Please design the pinion that turns a toy robot's slip clutch. The clutch wheel is acetal and has 36 teeth of module 1, 20°, shift -0.3, and a 7 mm face. It lies 24 mm away and must turn at a third of the pinion's speed.

The pinion sits on a steel shaft, 4 mm across flats, against a round shoulder of 5.6 mm. Taking that shoulder as zero, the wheel's teeth lie from 0.5 to 7.5 mm, the hexagon ends at 8 mm, and a fixed bearing boss begins at 8.7 mm. The pinion must not creep along the shaft or rattle on it. The clutch slips at 0.25 N·m at most; speed is 56 rpm. 200,000 a year.

A third of the speed at 24 mm centres means 12 teeth of module 1. A shift of +0.3 matches the wheel and avoids weak, undercut roots.

The clutch limits the load: 0.25 / 0.018 = 14 N at the teeth. On the wheel's 7 mm face that is about 7 MPa, so moulded acetal is ample. The wheel is acetal too, and such a pair can squeak and wear when it runs dry, so the teeth get a little grease at assembly.

The pinion is 8 mm long. It covers the wheel's face by 0.5 mm at each side, which takes up errors in position, and it stays 0.7 mm clear of the bearing boss. Its hexagon bore is 3.92 mm across flats on a 4 mm shaft. This press fit holds it against the shoulder without a clip, and 2.8 mm of plastic outside the corners carries the stretch. Both ends of the bore have a lead-in, so it can be pressed on either way round.

The model, in build123d:

```python
"""Drive pinion, along z. The shaft's shoulder, which is the brief's zero, lies at z = 8.5."""

from math import acos, cos, degrees, pi, radians, sin, sqrt, tan
from build123d import *

PRESS = 0.08
LEAD_IN = 0.4
HEX = 4
HEX_PLAY = 0.15
PRESSURE_ANGLE = 20
BACKLASH = 0.06  # off each tooth at module 0.5; it grows with the module's square root, to 0.085 at module 1
COARSE = 1
COARSE_SHIFT = 0.3
DRIVE_TEETH = 12
CLUTCH_NEAR = 9
CLUTCH_FAR = 16
DRIVE_LEVELS = (CLUTCH_NEAR - 0.5, CLUTCH_FAR + 0.5)


def spot(axis, u, v, level):
    return Vector(*{"x": (level, u, v), "y": (u, level, v), "z": (u, v, level)}[axis])


def polar(centre, radius, angle):
    return centre[0] + radius * cos(radians(angle)), centre[1] + radius * sin(radians(angle))


def hexagon(across):
    return [polar((0, 0), across / sqrt(3), 60 * k) for k in range(6)]


def outline(axis, corners, level, inset=0):
    """The closed wire, with its sides moved in by inset: one number, or one for each side."""
    count = len(corners)
    points = [Vector(*corner[:2]) for corner in corners]
    insets = inset if isinstance(inset, (list, tuple)) else [inset] * count
    ways = [(points[(k + 1) % count] - points[k]).normalized() for k in range(count)]
    hand = 1 if sum(points[k - 1].cross(points[k]).Z for k in range(count)) > 0 else -1
    at = lambda point: spot(axis, point.X, point.Y, level)
    turns = []
    for k, corner in enumerate(corners):
        before, after = ways[k - 1], ways[k]
        bend = before.cross(after).Z * hand
        straight = Vector(-after.Y, after.X) * hand * insets[k]
        point = points[k] + ((after * insets[k - 1] - before * insets[k]) / bend if abs(bend) > 1e-6 else straight)
        if len(corner) < 3 or not corner[2]:
            turns.append([at(point)])
            continue
        radius = max(corner[2] - min(insets[k - 1], insets[k]) * (1 if bend > 0 else -1), 0.3)
        half = radians(before.get_angle(after)) / 2
        crown = point + (after - before).normalized() * radius * (1 / cos(half) - 1)
        turns.append([at(point - before * radius * tan(half)), at(crown), at(point + after * radius * tan(half))])
    edges = []
    for turn, following in zip(turns, turns[1:] + turns[:1]):
        edges += [Edge.make_three_point_arc(*turn)] if len(turn) == 3 else []
        edges.append(Edge.make_line(turn[-1], following[0]))
    return Wire(edges)


def stepped(axis, corners, *levels):
    """A ruled loft of one outline through levels (place on the axis, inset)."""
    return Solid.make_loft([outline(axis, corners, level, inset) for level, inset in levels], ruled=True)


def involute(angle):
    return tan(angle) - angle


def half_tooth(module, count, shift, radius):
    """Half the angle of a tooth at that radius, in degrees."""
    alpha = radians(PRESSURE_ANGLE)
    base = module * count / 2 * cos(alpha)
    thickness = module * (pi / 2 + 2 * shift * tan(alpha)) - BACKLASH * sqrt(2 * module)
    return degrees(thickness / (module * count) + involute(alpha) - involute(acos(min(base / radius, 1))))


def teeth(module, count, shift, start, end, addendum=0.9, only=None):
    """Involute teeth with round roots, along z, with one tooth on +x; only: the numbers of the teeth of a sector."""
    pitch, step = module * count / 2, 360 / count
    root, form, tip = (pitch + module * (shift + height) for height in (-1.25, -0.9, addendum))
    foot = max(form, pitch * cos(radians(PRESSURE_ANGLE)))
    at = lambda radius, angle: Vector(*polar((0, 0), radius, angle), start)
    low = lambda k, side: at(form, step * k + side * half_tooth(module, count, shift, foot))
    edges = []
    for k in only or range(count):
        flanks = {side: [at(r, step * k + side * half_tooth(module, count, shift, r)) for r in (foot, (2 * foot + tip) / 3, tip)] for side in (-1, 1)}
        for side, flank in flanks.items():
            edges += [Edge.make_three_point_arc(*flank)] + ([Edge.make_line(low(k, side), flank[0])] if foot > form else [])
        edges += [Edge.make_line(flanks[-1][-1], flanks[1][-1]), Edge.make_three_point_arc(low(k, 1), at(root, step * (k + 0.5)), low(k + 1, -1))]
    if only:
        edges[-1:] = [Edge.make_line(low(only[0], -1), at(0, 0)), Edge.make_line(low(only[-1], 1), at(0, 0))]
    return Solid.extrude(Face(Wire.combine(edges)[0]), (0, 0, end - start))


CUT = Mode.SUBTRACT


def hexagon_bore(low, high, play=HEX_PLAY, lead=LEAD_IN):
    """For a hexagon shaft that may enter from either end."""
    return stepped("z", hexagon(HEX + play), (low, -lead), (low + lead, 0), (high - lead, 0), (high, -lead))


with BuildPart() as pinion:
    add(teeth(COARSE, DRIVE_TEETH, COARSE_SHIFT, *DRIVE_LEVELS))
    add(hexagon_bore(*DRIVE_LEVELS, -PRESS, 0.25), mode=CUT)

result = pinion.part
```
